Each splice tray needs a lid that stays on when the tray is carried, and through which the tray is then clamped in the box. Datum: midway between the two clamping points, at ±12.5 mm on the long axis, at the level of the tray's rim.

The tray is 109 mm wide, with end walls at -98.5 and +96.5 mm, and 13 mm high. Each side wall has a 3.4 mm hole at 0 along the tray, midway between the clamping points, 6.5 below the rim. Two ears for cable ties run on to +105 mm, 50 mm either side of the axis.

Under each clamping point stands an M4 threaded post, up to 8.1 across, whose end is 1.4 mm below the rim. An M4 screw or spacer enters from outside and must press the tray down before the post stops it. Another tray may stand on this lid, on 6 mm pads at ±40 across and ±70 along. Steel flanges rise beside it, 115.6 mm apart.

Indoors; 4,000 a year. No tools for opening on the bench.

A shallow pan of 0.8 mm 5052, punched, folded, brushed and anodised, does this without loose fasteners. It is 112 mm wide, which leaves 0.7 mm to the tray and 1.8 mm to the flanges on each side.

One pip in each skirt does the snapping. It stands 1.1 mm inward, crosses the gap and enters the tray's hole by 0.4 mm. The force for that depends on how far skirts and floor flex, so it must be tried on first pieces.

At the clamping points, 14 mm dimples sink 1.2 mm. Their undersides then stop 0.2 mm above the posts, so the screws pull the lid on to the tray. The rest of the top stays flat for the next tray's pads.

The skirts are 12 mm deep and end 1.8 mm above the tray's underside, clear of the floor. Two ears with 3.4 mm holes cover the tray's own ears. Six more holes of that size lie in the top.

CAD program (FreeCAD, mm):

```python
"""Tray cover. z runs from the outer face toward the tray."""

import math

import FreeCAD as App
import Part
from FreeCAD import Vector

RELIEF = 1.5
TRAY_T = 0.8
TRAY_R = 0.8
COVER_W, COVER_ENDS, COVER_SKIRT, SKIRT_Y = 112, (-100, 98), 12, (-95, 83)
TRAY_H = 13
PIP_D, PIP_H = 2.4, 1.1  # a pip in each skirt of a cover snaps into its tray
END_TAB_W, END_RELIEF, SHOULDER_Y, EAR_X, EAR_Y = 36, 3, 87, 50, 105
TIE_HOLE_D, TIE_PITCH = 3.4, 6.5
TIE_HOLES = [(i * (x - k * TIE_PITCH), y) for x, y in ((46, 99), (43, 91)) for k in range(4) for i in (-1, 1)]
COVER_HOLES = [(i * 6, 0) for i in (-1, 1)] + [(i * 50.5, j * 24) for i in (-1, 1) for j in (-1, 1)]
POSTS, DIMPLE_D, DIMPLE_H, M4_CLEAR = [(0, -12.5), (0, 12.5)], 14, 1.2, 4.5


def bent(start, end, height, t=TRAY_T, r=TRAY_R):
    """Section of a sheet bent up at both ends, drawn on the XZ plane."""
    outer = r + t
    left, right = start + outer, end - outer
    s = math.sqrt(0.5)

    def line(x1, z1, x2, z2):
        return Part.LineSegment(Vector(x1, 0, z1), Vector(x2, 0, z2)).toShape()

    def arc(x1, z1, xm, zm, x2, z2):
        return Part.Arc(Vector(x1, 0, z1), Vector(xm, 0, zm), Vector(x2, 0, z2)).toShape()

    edges = [
        line(start, height, start, outer),
        arc(start, outer, left - outer * s, outer - outer * s, left, 0),
        line(left, 0, right, 0),
        arc(right, 0, right + outer * s, outer - outer * s, end, outer),
        line(end, outer, end, height),
        line(end, height, end - t, height),
        line(end - t, height, end - t, outer),
        arc(end - t, outer, right + r * s, outer - r * s, right, t),
        line(right, t, left, t),
        arc(left, t, left - r * s, outer - r * s, start + t, outer),
        line(start + t, outer, start + t, height),
        line(start + t, height, start, height),
    ]
    return Part.Face(Part.Wire(edges))


def emboss(body, d, h, t, point, direction):
    """Raises a flat-topped cone from a sheet of thickness t whose outer face holds the point."""
    point, direction = Vector(*point), Vector(*direction)
    raised = Part.makeCone(d / 2 + h, d / 2, h, point + direction * t, direction)
    hollow = Part.makeCone(d / 2 + h, d / 2, h, point, direction)
    return body.fuse(raised).cut(hollow)


def holes(points, d):
    return [Part.makeCylinder(d / 2, COVER_SKIRT, Vector(x, y, 0)) for x, y in points]


def tray_floor(width, ends):
    """The flat of a tray or its cover, with two perforated ears, relieved for the end tabs."""
    edge = width / 2 - TRAY_T - TRAY_R
    side = [(edge, ends[0]), (edge, SHOULDER_Y), (EAR_X, SHOULDER_Y), (EAR_X, EAR_Y)]
    outline = side + [(-x, y) for x, y in reversed(side)]
    relief_w = END_TAB_W + 2 * RELIEF
    reliefs = [
        Part.makeBox(relief_w, 20, TRAY_T, Vector(-relief_w / 2, y, 0))
        for y in (ends[0] + END_RELIEF - 20, ends[1] - END_RELIEF)
    ]
    wire = Part.makePolygon([Vector(x, y, 0) for x, y in outline + outline[:1]])
    floor = Part.Face(wire).extrude(Vector(0, 0, TRAY_T))
    return floor.cut(reliefs).cut(holes(TIE_HOLES, TIE_HOLE_D))


def tray_pan(width, ends, height):
    x = width / 2
    skirts = bent(-x, x, height).extrude(Vector(0, SKIRT_Y[1] - SKIRT_Y[0], 0))
    skirts = skirts.translated(Vector(0, SKIRT_Y[0], 0))
    end_tabs = bent(ends[0], ends[1], height).extrude(Vector(0, END_TAB_W, 0))
    end_tabs = end_tabs.translated(Vector(0, -END_TAB_W / 2, 0)).rotated(Vector(0, 0, 0), Vector(0, 0, 1), 90)
    return tray_floor(width, ends).fuse(skirts).fuse(end_tabs).removeSplitter()


cover = tray_pan(COVER_W, COVER_ENDS, COVER_SKIRT)
for x, y in POSTS:
    cover = emboss(cover, DIMPLE_D, DIMPLE_H, TRAY_T, (x, y, 0), (0, 0, 1))
cover = cover.cut(holes(POSTS, M4_CLEAR))
for i in (-1, 1):
    cover = emboss(cover, PIP_D, PIP_H, TRAY_T, (i * COVER_W / 2, 0, TRAY_T + TRAY_H / 2), (-i, 0, 0))
cover = cover.cut(holes(COVER_HOLES, TIE_HOLE_D))

result = cover.removeSplitter()
Part.show(result)
```
